The last gear of a 10:1 reducer turns the output shaft at 300 rpm with 46 N m, and 120 N m at peaks in both directions, in oil at up to 90 °C; 2,500 a year. It is driven 5:1 on 56 mm centres by a right-handed pinion with 12 teeth, normal module 1.5, 20° pressure angle, 15.36° helix and a profile shift of +0.5, whose teeth run from x = -22 to 7 mm along the shaft. Its own shaft offers a seat ground to 36.032 mm between a bearing at x = -18 and a 42 mm shoulder at x = 9, with a 10 x 8 x 22 key sunk 5 mm deep at x = -4.5, while the case leaves 99 mm across and, between x = 7 and 9, a bevel wheel's hub leaves a radius of 43 mm.

Five to one from 12 teeth gives 60, left-handed. A profile shift of -0.5 balances the pinion's and keeps the 56 mm centres. The tips come to 94.8 mm, about 2 mm inside the case all round.

The teeth are 22 mm wide, from x = -17 to 5, so they stay within the pinion's and end 2 mm short of the bevel wheel. Only a 50 mm hub goes on to the shoulder at x = 9. The hub fills the length between bearing and shoulder, which fixes the wheel sideways.

The bore is 36 mm, so the seat is a press fit of 0.032 mm. If the key had to carry the 120 N m peak alone, it would see 6.7 kN on 12 x 3 mm, or 185 MPa.

The wheel is turned, broached and hobbed from 16MnCr5, then case-hardened for tooth life. The bore is ground afterwards; the flanks stay as hardened.

The part in CadQuery (millimetres):

```python
"""Helical wheel. The shaft's axis is z here: z = -18 to 9 is the brief's x = -18 to 9."""

import math
import cadquery as cq

LEAD = 0.5  # lead-in chamfer of shaft ends and bores
KEYWAYS = {5: (5, 3, 2.3), 6: (6, 3.5, 2.8), 8: (7, 4, 3.3), 10: (8, 5, 3.3)}  # DIN 6885, by width: height, depth in shaft, depth in hub
CENTRES = 56  # output to intermediate shaft
OUTPUT_BEARING_X = 18
PRESSURE = 20
HELICAL_M, HELICAL_TEETH, HELICAL_SHIFT, HELICAL_PLAY = 1.5, (12, 60), 0.5, 0.08
HELICAL_ADDENDUM = (0.85, 1)  # in modules: the pinion's tips are cut back to a land of half a module, which keeps a tough core under the case
HELIX = math.degrees(math.acos(HELICAL_M * sum(HELICAL_TEETH) / 2 / CENTRES))
WHEEL_FROM, WHEEL_TO, WHEEL_HUB, WHEEL_HUB_END, WHEEL_BORE, WHEEL_KEY = -17, 5, 50, 9, 36, (10, 22)


def polar(r, angle):
    return r * math.cos(math.radians(angle)), r * math.sin(math.radians(angle))


def keyway(d, width, z, length):
    """A DIN 6885 keyway on the +x side of a bore."""
    top = d / 2 + KEYWAYS[width][2]
    return cq.Workplane("XY", origin=(0, 0, z)).box(top, width, length, centered=(False, True, False))


def involute(angle):
    return math.tan(angle) - angle


def helical_diameter(k, modules=0):
    """Diameter of the pinion (0) or wheel (1), so many modules above the middle of its shifted teeth."""
    return HELICAL_M * (HELICAL_TEETH[k] / math.cos(math.radians(HELIX)) + 2 * (HELICAL_SHIFT * (1 - 2 * k) + modules))


def helical_teeth(k, start, end):
    """The toothed body of the right-handed pinion (0) or the left-handed wheel (1); a tooth points to +x at start."""
    teeth, shift, helix = HELICAL_TEETH[k], HELICAL_SHIFT * (1 - 2 * k), math.radians(HELIX)
    pressure = math.atan(math.tan(math.radians(PRESSURE)) / math.cos(helix))
    pitch, root, tip = HELICAL_M * teeth / math.cos(helix) / 2, helical_diameter(k, -1.25) / 2, helical_diameter(k, HELICAL_ADDENDUM[k]) / 2
    base = pitch * math.cos(pressure)
    half = (math.pi / 2 + 2 * shift * math.tan(math.radians(PRESSURE))) / teeth - HELICAL_PLAY / 2 / pitch + involute(pressure)
    low = max(base, root + 0.3 * HELICAL_M)
    flank = [(r, math.degrees(half - involute(math.acos(base / r)))) for r in (low + (tip - low) * (j / 5) ** 1.5 for j in range(6))]
    step = 360 / teeth
    section = cq.Workplane("XY", origin=(0, 0, start))
    for a in (step * j for j in range(teeth)):
        section = (
            section.spline([polar(r, a - w) for r, w in flank])
            .threePointArc(polar(tip, a), polar(tip, a + flank[-1][1]))
            .spline([polar(r, a + w) for r, w in flank[::-1]])
            .threePointArc(polar(root, a + step / 2), polar(low, a + step - flank[0][1]))
        )
    return section.close().twistExtrude(end - start, helical_twist(k, end - start))


def helical_twist(k, length):
    return (1 - 2 * k) * math.degrees(2 * length * math.sin(math.radians(HELIX)) / (HELICAL_M * HELICAL_TEETH[k]))


hub_length = OUTPUT_BEARING_X + WHEEL_HUB_END
hub = (
    cq.Workplane("XY", origin=(0, 0, -OUTPUT_BEARING_X))
    .circle(WHEEL_HUB / 2)
    .extrude(hub_length)
    .faces("|Z")
    .edges()
    .chamfer(LEAD)
)

wheel = (
    helical_teeth(1, WHEEL_FROM, WHEEL_TO)
    .union(hub)
    .faces(">Z")
    .workplane(origin=(0, 0, WHEEL_HUB_END))
    .hole(WHEEL_BORE)
    .faces("<Z or >Z")
    .edges(cq.selectors.RadiusNthSelector(0))
    .chamfer(LEAD)
    .cut(keyway(WHEEL_BORE, WHEEL_KEY[0], -OUTPUT_BEARING_X, hub_length))
)

result = wheel
```
